Above a blender's lower blade goes a second one, which cuts what falls towards it: frozen fruit and small ice. Datum is its underside, lying on the lower blade.

It is driven by a 4 mm square with corners cut to 5.4 mm across, which reaches 0.8 mm above the datum. The lower blade's four wings point along the square's flats, and the new cutting edges should pass between them. A 9 mm washer and an M4 nut clamp it from above. The jar lifts off over the blades through a 50.4 mm bore.

It turns at 20,000 rpm, anticlockwise seen from above. Ice pushes on a wing with 20 N. It lives in acid juice and is rinsed by hand. We make a million blenders a year, with one of these in each.

To meet food above the lower blade, the two wings bend up by 55 degrees. They end 15 mm above the datum and sweep about 37 mm, well inside the jar's bore.

The blade is 1 mm stainless 420, cut and bent in a progressive die, then hardened, with the edge ground last. The inner bend radius is 2 mm, twice the thickness, so the steel doesn't crack. The bends start 7 mm from the centre, clear of the washer. The 4.1 mm square hole is turned by 45 degrees to the wings, which puts them between the lower ones.

Each wing is 16 mm long and 9 mm wide at its root. It weighs about 0.7 g, so at full speed it pulls outwards with some 40 N, about 7 mm above the hub. That bends the root with 40 x 7 / 1.5 = 190 MPa. Ice at the very tip, 18 mm from the hub, adds 20 x 18 / 1.5 = 240 MPa. Hardened 420 bears far more. Only the leading edge is bevelled, at 25 degrees.

The part in CadQuery (millimetres):

```python
"""Upper blade."""

from math import cos, radians, sin
import cadquery as cq

SQUARE = 4
BLADE_T = 1
WING_W = 9
BEND_R = 2
BEVEL = 25
EDGE_LAND = 0.1
SQUARE_HOLE = (SQUARE + 0.1, 0.4)
HIGH_ROOT = 7
HIGH_BEND = 55
HIGH_WING = 16
HIGH_TURN = 45


def wing_shape(length):
    """A wing's corners from its root; the last two bound the leading edge."""
    return [(0, -WING_W / 2), (length - 0.5, -WING_W / 2 + 1, 1), (length, 0.5, 0.5), (0, WING_W / 2)]


def cutting_edge(length, plain=1.4):
    """From past the tip to the heel, where the edge is left plain."""
    tip, root = (cq.Vector(*p[:2]) for p in wing_shape(length)[2:])
    along = (tip - root).normalized()
    return tip + along * 1.5, root + along * plain


def bend_axis(root, angle):
    z = BLADE_T + BEND_R if angle > 0 else -BEND_R
    return (root, 0, z), (root, -1 if angle > 0 else 1, z)


def wing(root, angle, length):
    """A bevelled wing along X, bent up or down at its root."""
    corners = wing_shape(length)
    flat = cq.Workplane("XY").polyline([p[:2] for p in corners]).close().extrude(BLADE_T)
    for x, y, r in (p for p in corners if len(p) == 3):
        flat = flat.edges("|Z").edges(cq.selectors.NearestToPointSelector((x, y, BLADE_T / 2))).fillet(r)

    tip, heel = cutting_edge(length)
    across = cq.Plane(origin=tip, xDir=cq.Vector(0, 0, 1).cross(heel - tip), normal=heel - tip)
    run, rise = 4 * cos(radians(BEVEL)), 4 * sin(radians(BEVEL))
    bevel = (
        cq.Workplane(across)
        .polyline([(-run, EDGE_LAND - rise), (run, EDGE_LAND + rise), (-run, EDGE_LAND + rise)])
        .close()
        .extrude((heel - tip).Length)
    )

    start, end = bend_axis(root, angle)
    bend = (
        cq.Workplane("YZ", origin=(root, 0, 0))
        .center(0, BLADE_T / 2)
        .rect(WING_W, BLADE_T)
        .center(0, -BLADE_T / 2)
        .revolve(abs(angle), start[1:], end[1:])
    )
    return flat.cut(bevel).translate((root, 0, 0)).rotate(start, end, abs(angle)).union(bend)


square_hole = (
    cq.Workplane("XY")
    .rect(SQUARE_HOLE[0], SQUARE_HOLE[0])
    .extrude(BLADE_T)
    .edges("|Z")
    .fillet(SQUARE_HOLE[1])
    .rotate((0, 0, 0), (0, 0, 1), HIGH_TURN)
)

blade = cq.Workplane("XY").rect(WING_W, 2 * HIGH_ROOT).extrude(BLADE_T).cut(square_hole)
high_wing = wing(HIGH_ROOT, HIGH_BEND, HIGH_WING)
for turn in (90, 270):
    blade = blade.union(high_wing.rotate((0, 0, 0), (0, 0, 1), turn))

result = blade
```
